- Keeps a toy robot's foot level while its leg swings 6.8° each way, 1.2 times a second.
- Joins two parallel steel pins, 3 mm thick and 67 mm apart, one above the other.
- Datum: the link's inner face. At the upper pin there is room from −0.2 to +2.9 mm along the pin. At the lower pin, the foot's bosses stand at −0.6 and +9.4 mm.
- Two forks on the leg, 13 and 53 mm below the upper pin, reach in from the outer side. Their slots are centred on the line between the pins, about 2.6 to 2.9 mm wide, from +3.4 to +6.7 mm.
- A child leaning 60 N on the heel, 36 mm behind the ankle, loads this link at a 12 mm arm: 180 N of compression.
- Greased once, never serviced.
- 200,000 a year.

Compression of 180 N over 67 mm is a buckling problem. A plain strip of 5.6 × 2.5 mm, about as thick as the upper pin allows, would give way sideways at about 40 N if its ends didn't help. So a rib, 2 mm thick and 3.8 mm high, runs down its outer side and makes a T. The weaker axis then has 39 mm⁴, and π² × 2,700 × 39/67² gives about 230 N.

The rib starts below the upper eye, where there is no room for it, and passes through the slots of the forks, which steady it.

The upper eye is as thin as the strip, 2.5 mm. The lower one is 9.6 mm long and fills the space between the bosses with 0.2 mm a side, so it keeps the link square. Both bores are 3.1 mm with lead-ins. Moulded acetal runs on the steel pins without bushes.

The part in CadQuery (millimetres):

```python
"""Levelling link. A T-section about its upper eye; Z runs outward from its inner face."""

import math
import cadquery as cq

DRAFT = 0.7
LEG_LENGTH = 67
LEG_X = 26
ANKLE_HUB = (6.2, 9.6)
LINK_X, LINK_T, LINK_W, LINK_RIB = 21.6, 2.5, 5.6, (2, 3.8)
PIN_D = 3
RUN = 0.1


def tand(angle):
    return math.tan(math.radians(angle))


def turned(at, profile):
    """A solid of revolution from (radius, height) points about a Z axis through at."""
    return cq.Workplane("XZ", origin=at).polyline(profile).close().revolve(360, (0, 0, 0), (0, 1, 0))


def waisted(at, span, d):
    """A bore that is cored from both ends, d across where the pins meet."""
    (low, high), r, flare = span, d / 2, tand(0.65) * ((span[1] - span[0]) / 2 + 0.5)
    return turned(at, [(0, low - 0.5), (r + flare, low - 0.5), (r, (low + high) / 2), (r + flare, high + 0.5), (0, high + 0.5)])


LINK_EYE_L = LEG_X - LINK_X + ANKLE_HUB[1] / 2

(rib_t, rib_h), foot, bore = LINK_RIB, (0, -LEG_LENGTH, 0), PIN_D + RUN

# The drafted rib, sloped off short of the upper eye
spine = (
    cq.Workplane("XY", origin=(0, -LEG_LENGTH / 2, LINK_T))
    .rect(rib_t, LEG_LENGTH)
    .extrude(rib_h, taper=0.6)
    .intersect(
        cq.Workplane("YZ")
        .polyline([(-6.5, LINK_T), (-10, LINK_T + rib_h), (-LEG_LENGTH, LINK_T + rib_h), (-LEG_LENGTH, LINK_T)])
        .close()
        .extrude(rib_t, both=True)
    )
)

# The drafted ankle hub, with a short spigot on the inner face
tip_r = ANKLE_HUB[0] / 2
hub = turned(foot, [
    (0, LINK_EYE_L - ANKLE_HUB[1]),
    (LINK_W / 2, LINK_EYE_L - ANKLE_HUB[1]),
    (LINK_W / 2, 0),
    (tip_r + tand(DRAFT) * LINK_EYE_L, 0),
    (tip_r, LINK_EYE_L),
    (0, LINK_EYE_L),
])

# The chamfer at the mouth of the ankle bore
mouth_r, size = (bore + 0.1) / 2, 0.3
lead_in = turned(foot, [
    (0, LINK_EYE_L - size),
    (mouth_r, LINK_EYE_L - size),
    (mouth_r + size + 0.1, LINK_EYE_L + 0.1),
    (0, LINK_EYE_L + 0.1),
])

link = (
    cq.Workplane("XY")
    .circle(3.9)
    .extrude(LINK_T)
    .union(cq.Workplane("XY").center(0, -LEG_LENGTH / 2).rect(LINK_W, LEG_LENGTH).extrude(LINK_T))
    .faces("<Z").workplane(origin=(0, 0, 0))
    .hole(bore)
    .faces("<Z").edges(cq.selectors.RadiusNthSelector(0))
    .chamfer(0.5)
    .union(spine)
    .union(hub)
    .cut(waisted(foot, (0, LINK_EYE_L), bore))
    .cut(lead_in)
)

result = link
```
